Job: lets two toothed wedges lock a ground anchor's shaft to a rig's steel foot.

- Pull: 75 kN downward on the shaft, which draws the wedges in.
- Shaft: 32 mm diameter. Its couplings, 48 mm, must pass once the wedges are out.
- Wedges: 60 long, together 68 mm across at the top and 56 at the bottom (1:5 on diameter).
- Foot: two horizontal steel plates, each 12 thick. Datum is the upper one's top face; the lower one spans 71 to 83 below it.
- A gearbox parks on the top face, so the sleeve may not stand above it. The wedges are for an anchor that stops short; while they are in, the gearbox stays raised, clear of them. Below there is 30 mm of free room.
- Wet soil falls through it.
- 80 a year.

The wedges turn the pull into a bursting force. With friction of 0.15 on a 1:5 taper, 75 kN becomes about 296 kN outward, or 31 MPa over the 50 mm where they touch. A ring 76 mm outside has a wall of about 7.5 there, and sees some 126 MPa round it. S355 takes that and welds well to the foot.

The taper runs from 66 at the top to 54 over 60 mm, so the wedges seat about 10 mm proud and can still draw in. The wall is thinnest at the top, 5 mm. The foot's upper plate surrounds it there, but in a hole 0.4 mm wider, so the wall is reckoned alone: it sees some 205 MPa, which S355 still takes.

Below the taper the bore stays at 54, which passes a 48 mm coupling with 3 mm a side. The sleeve is turned 93 long: flush on top, and 10 mm out below for a weld. Its lower mouth is chamfered so that couplings don't catch on the way up.

The model, in build123d:

```python
"""Taper sleeve. z = 0 is its lower end, 93 below the top face of the foot's upper plate, and z points up. BEAM_TOP and SLEEVE_LOW are heights above the ground."""

from build123d import *

BEAM_TOP = 495
SLEEVE_LOW = 402
TAPER_SLEEVE_D, TAPER = 76, (54, 66, 60)  # small end, large end, length: here two wedges grip an anchor that stops short


def outline(plane, points):
    """A closed outline; a point (x, y, r) is a rounded corner."""
    if sum(a[0] * b[1] - a[1] * b[0] for a, b in zip(points, points[1:] + points[:1])) < 0:
        points = points[::-1]
    with BuildSketch(plane) as sketch:
        Polygon(*[p[:2] for p in points], align=None)
        for x, y, r in (p for p in points if len(p) > 2):
            fillet(sketch.vertices().sort_by_distance((x, y, 0))[0], r)
    return sketch.sketch


def turned(points):
    """Revolves (diameter, z) points about Z."""
    revolve(outline(Plane.XZ, [(d / 2, z) for d, z in points]), Axis.Z)


top, (small, large, long) = BEAM_TOP - SLEEVE_LOW, TAPER
with BuildPart() as sleeve:
    turned([(small + 4, 0), (TAPER_SLEEVE_D - 2, 0), (TAPER_SLEEVE_D, 1), (TAPER_SLEEVE_D, top), (large, top), (small, top - long), (small, 2)])

result = sleeve.part
```
